Job: lead shielding gas round the contact tip of a 350 A welding torch on a robot. Spatter collects in it, a cleaning station reams it out, and now and then it is replaced by hand.

Levels are z, from the end of the torch's neck toward the work.

- It is mounted on an insulator with a male M16 x 2 thread, z 24 to 40, and a shoulder of 20 diameter at z 24.
- Inside stand a live tip holder, 10.5 across up to z 70, and a live contact tip, 8 across, that ends at z 90. The nozzle must not touch them.
- The station's reamer is 12 across.
- The wire melts at z 107; the nozzle should stay slim near the seam.
- Gas: 18 l/min, entering at z 45 to 53.
- Strong radiant heat at 60 % duty.
- 300 a year for new torches; spares come on top, so it must be cheap.

A wear part that is round all over wants a short turning cycle, so it is cut from free-cutting brass C360. Copper would lead the heat away better but machines badly. Nickel plating makes spatter stick less. How long brass lasts at 350 A is to be tested.

The bore is 14, which is also the core of the M16 thread, so one drill serves both. The thread is 20 deep, 4 more than the insulator's. Over the last 16 the bore narrows to 13: the 12 mm reamer still passes with 0.5 all round, and the live tip has a gap of 2.5.

The gas leaves past the tip through π/4 × (13² − 8²) = 82 mm², at 3.6 m/s.

The mouth is at z 92, so the tip ends 2 inside, sheltered but near the seam. Outside, the nozzle is 20 across like the insulator's shoulder, and tapers over the last 22 to 16, which leaves a wall of 1.5.

The model, in OpenSCAD:

```openscad
// Gas nozzle.

$fn = 96;

TORCH_D = 20;
TIP_REACH = 92;

NOZZLE_FROM = 24;
NOZZLE_THREAD = 16;
THREAD_D = 16;
THREAD_END = NOZZLE_FROM + NOZZLE_THREAD + 4;

TIP_D = 16;
TAPER_FROM = TIP_REACH - 22;
BORE_D = 14;
MOUTH_D = 13;
MOUTH_FROM = TIP_REACH - 16;
EDGE = 0.3;       // chamfer of the square outer edges
STEP_EDGE = 0.2;  // chamfer of the small step in the bore

// The half section (radius, z) of the turned piece
module gas_nozzle_section() {
    polygon([
        // outside
        [TORCH_D / 2 - EDGE, NOZZLE_FROM],
        [TORCH_D / 2, NOZZLE_FROM + EDGE],
        [TORCH_D / 2, TAPER_FROM],
        [TIP_D / 2, TIP_REACH],
        // mouth
        [MOUTH_D / 2 + EDGE, TIP_REACH],
        [MOUTH_D / 2, TIP_REACH - EDGE],
        [MOUTH_D / 2, MOUTH_FROM + STEP_EDGE],
        [MOUTH_D / 2 + STEP_EDGE, MOUTH_FROM],
        // bore and thread
        [BORE_D / 2, MOUTH_FROM],
        [BORE_D / 2, THREAD_END],
        [THREAD_D / 2, THREAD_END],
        [THREAD_D / 2, NOZZLE_FROM]
    ]);
}

rotate_extrude() gas_nozzle_section();
```
